Please design the cover that blends a coffee robot's left arm into its torso, left as seen from the front. Datum: a point on the arm's first axis, 226 mm left of the torso's upright axis and 56 mm in front of it. The arm's axis leaves sideways, swept 22° forward.

The torso is round: radius 203 mm at 73 mm below the datum, 155 mm at 32 mm above, 111 mm at 103 mm above. A 4 mm dark ring, bonded to your part, fills the joint against it. Inside runs a fixed 94 mm barrel with three M4 threads, 52 mm inboard of the datum: one level at the back, one 40° above it and one 40° below it. A turning ring, 96.4 mm across, ends 5 mm inboard.

For service, with that ring removed, the cover must slide outward over a 94 mm link. It gets splashes and wiping but no load. 100 a year.

The shape is a free-form shell with a saddle inside, different from its right-hand partner, and only 100 are needed a year. I print it in PA12 powder, which needs no tool, then sand and paint it. The wall is 1.6 mm.

The mouth is 100 mm across outside and stops 0.5 mm short of the turning ring. Its 96.8 mm bore passes the 94 mm link. Toward the torso the skin rises more above the axis than below it, to 96 mm above at 83 mm inboard, and so follows the sloping shoulder. The inner end is cut to the torso's own surface, 4 mm out, where the dark ring fits.

At the back a saddle 4.5 mm thick bears on the barrel over 70° and 22 mm of length. Two M4 screws go through it, into the level thread and the upper one, and 8.5 mm holes from outside let in their heads and the key.

CAD program (build123d, mm):

```python
"""Left shoulder cone. Its saddle is screwed to the arm's base. With the ring's halves off it slides out over the shoulder link, and frees the shells and the base's screws."""

import math
from functools import cache
from build123d import *

TOP = 1070
SHOULDER_Z, SHOULDER_X, SWEEP = 1565, 226, 22  # middle of a shoulder ring; J1 is swept forward
BASE_TO_J2, RING_TO_J2 = 267, 117


def blend(items, shares):
    return sum((item * share for item, share in zip(items[1:], shares[1:])), items[0] * shares[0]) / sum(shares)


def padded(line):
    return [line[0] * 2 - line[1], *line, line[-1] * 2 - line[-2]]


def spans(line):
    """The Bezier spans of the cubic B-spline that a line of points guides."""
    return [[blend(padded(line)[k:k + 4], shares) for shares in ((1, 4, 1, 0), (0, 2, 1, 0), (0, 1, 2, 0), (0, 1, 4, 1))] for k in range(len(line) - 1)]


def guides(rows, wall):
    """The four guide lines of a skin (crook, flank, back, flank), moved in by its wall."""
    hoops = []
    for crook, back, half, _, *sag in rows:
        middle = (Vector(crook) + Vector(back)) / 2 + Vector(*sag)
        hoops.append((Vector(crook), middle + Vector(half), Vector(back), middle - Vector(half)))
    lines, out = [padded(line) for line in zip(*hoops)], []
    for i, line in enumerate(lines):
        normals = [((line[k + 1] - line[k]).normalized() + (line[k] - line[k - 1]).normalized()).cross(lines[i - 3][k] - lines[i - 1][k]).normalized() for k in range(1, len(rows) + 1)]
        inward = wall * math.copysign(1, normals[0].dot(lines[i - 2][1] - line[1]))
        near = [normals[0], *normals, normals[-1]]
        out.append([line[k + 1] + n * inward / blend(near[k:k + 3], (1, 4, 1)).dot(n) for k, n in enumerate(normals)])
        for k in (0, -1):
            out[i][k] = hoops[k][i] + (hoops[k][i - 2] - hoops[k][i]).normalized() * wall
    return out


@cache
def skin(rows, wall=0):
    """A link's body (with wall: the room in it): conic hoops that flow along the guide lines as a cubic B-spline does."""
    lines = guides(rows, wall)
    middles = [(a + b) / 2 for a, b in zip(lines[0], lines[2])]
    weights = [(s := 2 * 0.5 ** (1 / row[3]) - 1) / (1 - s) for row in rows]
    faces, ends = [], ([], [])
    for first, second in zip(lines, lines[1:] + lines[:1]):
        corner = [(a + b - m) * w for a, b, m, w in zip(first, second, middles, weights)]
        nets = [([[a, c / w, b] for a, c, b, w in zip(*span)], [[1, w, 1] for w in span[3]]) for span in zip(spans(first), spans(corner), spans(second), spans(weights))]
        faces += [Face.make_bezier_surface(*net) for net in nets]
        for k in (0, -1):
            ends[k].append(Edge.make_bezier(*nets[k][0][k], weights=nets[k][1][k]))
    solid = Solid(Shell(faces + [Face(Wire(end)) for end in ends]))
    return solid if solid.volume > 0 else solid.fix()


CLEARANCE = {2: 2.4, 2.5: 2.9, 3: 3.4, 4: 4.5, 5: 5.5, 6: 6.6, 8: 9, 10: 11}


def half_section(points):
    """A sketch to revolve about z, from (radius, z) corners."""
    return Face(Wire.make_polygon([(r, 0, z) for r, z in points]))


def tube_section(bore, outer, z0, z1):
    return half_section([(bore / 2, z0), (outer / 2, z0), (outer / 2, z1), (bore / 2, z1)])


def ring(circle, count, z=0, start=0):
    return [Rot(0, 0, start + 360 * k / count) * Pos(circle / 2, 0, z) for k in range(count)]


def spokes(circle, count, z=0, start=0):
    return [place * Rot(0, 90, 0) for place in ring(circle, count, z, start)]


def on(frame, places):
    return [frame * place for place in places]


def drill(places, d, depth, above=0):
    with Locations(*[place * Pos(0, 0, above) for place in places]):
        Cylinder(d / 2, depth + above, align=(Align.CENTER, Align.CENTER, Align.MAX), mode=Mode.SUBTRACT)


FLANGE_T = 3
CABLE_TUBE_WALL = 1
SPRING_GAP = 1.5
LIP_Z = FLANGE_T + 1.5
SNAP_LAND = 2.5


class Joint:
    """The sizes of one of the three cartridges: a hollow hat-type strain-wave unit, a frameless motor and a spring brake."""

    def __init__(self, **sizes):
        vars(self).update(sizes)
        self.outer_circle, self.hub = self.reducer - 6, self.spline + 8
        self.ring_top, self.spline_top = FLANGE_T + self.ring_h, FLANGE_T + self.length
        self.journal, self.bearing_d, self.bearing_w = self.bearing[1:]
        self.bearing_seat = self.bearing_d + 0.01  # H6: the outer rings slide, and only the inner rings are pressed
        self.tube, self.steady_d, self.steady_w = self.steady[1:]  # the cable tube, and its bearing in the shaft's tail
        self.shaft_bore, self.tube_bore, self.bush_seat = self.steady_d - 1.5, self.tube - 2 * CABLE_TUBE_WALL, self.tube - CABLE_TUBE_WALL
        self.stub, self.adapter, self.can = self.journal - 1, self.stator + 3, self.stator + 5
        self.front = LIP_Z - self.bearing_w  # inner face of the front bearing
        self.stator_top = self.front - SNAP_LAND - 1
        self.stator_z = self.stator_top - self.stack
        self.rear = self.stator_z - 1  # inner face of the rear bearing
        self.spring_z = self.rear - self.bearing_w - SPRING_GAP
        self.back = self.spring_z - 1.5
        self.brake_z = self.back - self.brake_h
        self.ring_z = self.brake_z - 0.5  # the motor's encoder ring stops here, on the brake's hub
        self.tail = self.ring_z - 4  # end of the rotor shaft
        self.track_z = self.tail - 5.1
        self.board_z = self.track_z - 1.4
        self.lead_r = self.brake / 2 + 2
        self.rim_z = (self.spline_top + self.hub_top) / 2 if self.size == 20 else self.spline_top + 4  # radial screws


LARGE = Joint(size=20, barrel=94, reducer=90, ring_h=21, spline=70, inner_circle=62, length=29, hub_top=41, rim_screws=8, pilot=76, stator=68, stack=23, rotor=40, seat=30,
              bearing=(6805, 25, 37, 7), steady=("6701", 12, 18, 4), circlip=(22.9, 1.2), waves=4, strip=0.4, spring_free=2.4, bush=15, brake=56, brake_h=14, brake_circle=50, board=74, post_circle=65, outer_bolts=12, inner_bolts=16)
CONE_SCREW_Z, CONE_SCREW_STEP = 98, 40  # two screws at the back hold the shoulder cone


def cone_screws(d):
    """The barrel's three threads. The cover is drawn for the right arm, on the last two, and mirrored at the end for the left."""
    return [spokes(d, 1, CONE_SCREW_Z, 180 + k * CONE_SCREW_STEP)[0] for k in (-1, 0, 1)]


TORSO_Y = 56
NECK = 633
ARM_Z = SHOULDER_Z - TOP
BELL = ((269, -23), (264, 76), (253, 187), (236, 297), (207, 425), (154, 532), (108, 606), (80, NECK))  # guides the profile: radius, height
SHOULDER = Pos(SHOULDER_X, -TORSO_Y, ARM_Z) * Rot(0, 0, -SWEEP)  # the right arm's, for which the cover is drawn before it is mirrored; x runs out along the arm's first axis
CONE_ROWS = tuple(((x, 0, low), (x, 0, high), (0, half, 0), 2) for x, low, high, half in ((-5.5, -50, 50, 50), (-35, -57, 74, 61), (-82, -64, 97, 72), (-138, -68, 112, 77), (-175, -69, 116, 78)))
CONE_SEAM = 4
CONE_WALL = 1.6
CONE_SADDLE = 4.5


def flank(grow=0):
    """The profile, so much wider in radius; inward it is measured square to the wall."""
    line = padded([Vector(r, 0, z) for r, z in BELL])
    return [Edge.make_bezier(*span) for span in spans([p + Vector(grow / (after - before).normalized().Z if grow < 0 else grow, 0, 0) for before, p, after in zip(line, line[1:], line[2:])])]


@cache
def bell(grow=0):
    """The torso as a solid, so much wider in radius."""
    edges = flank(grow)
    low, high = edges[0] @ 0, edges[-1] @ 1
    return Solid.revolve(Face(Wire(edges + Wire.make_polygon([high, (0, 0, high.Z), (0, 0, low.Z), low], close=False).edges())), 360, Axis.Z).rotate(Axis.Z, 128)


arm = "kettle"

base, d = Location(Plane((RING_TO_J2 - BASE_TO_J2, 0, 0), x_dir=(0, -1, 0), z_dir=(1, 0, 0))), LARGE.barrel + 2 * CONE_SADDLE
screws = on(base, cone_screws(d)[1:])
saddle = base * Rot(0, 0, 165) * Solid.revolve(tube_section(LARGE.barrel, d, CONE_SCREW_Z - 7, CONE_SCREW_Z + 15), CONE_SCREW_STEP + 30, Axis.Z)
with BuildPart() as part:
    add(skin(CONE_ROWS))
    add(skin(CONE_ROWS, CONE_WALL) - [screw * Pos(0, 0, -2) * Solid.make_cylinder(6.5, 60) for screw in screws] - saddle, mode=Mode.SUBTRACT)
    add(SHOULDER.inverse() * bell(CONE_SEAM), mode=Mode.SUBTRACT)
    drill(on(base, cone_screws(d - 1)[1:]), 8.5, 0, above=60)
    drill(screws, CLEARANCE[4], CONE_SADDLE + 1)
    if arm == "kettle":
        mirror(about=Plane.XZ, mode=Mode.REPLACE)

result = part.part
```
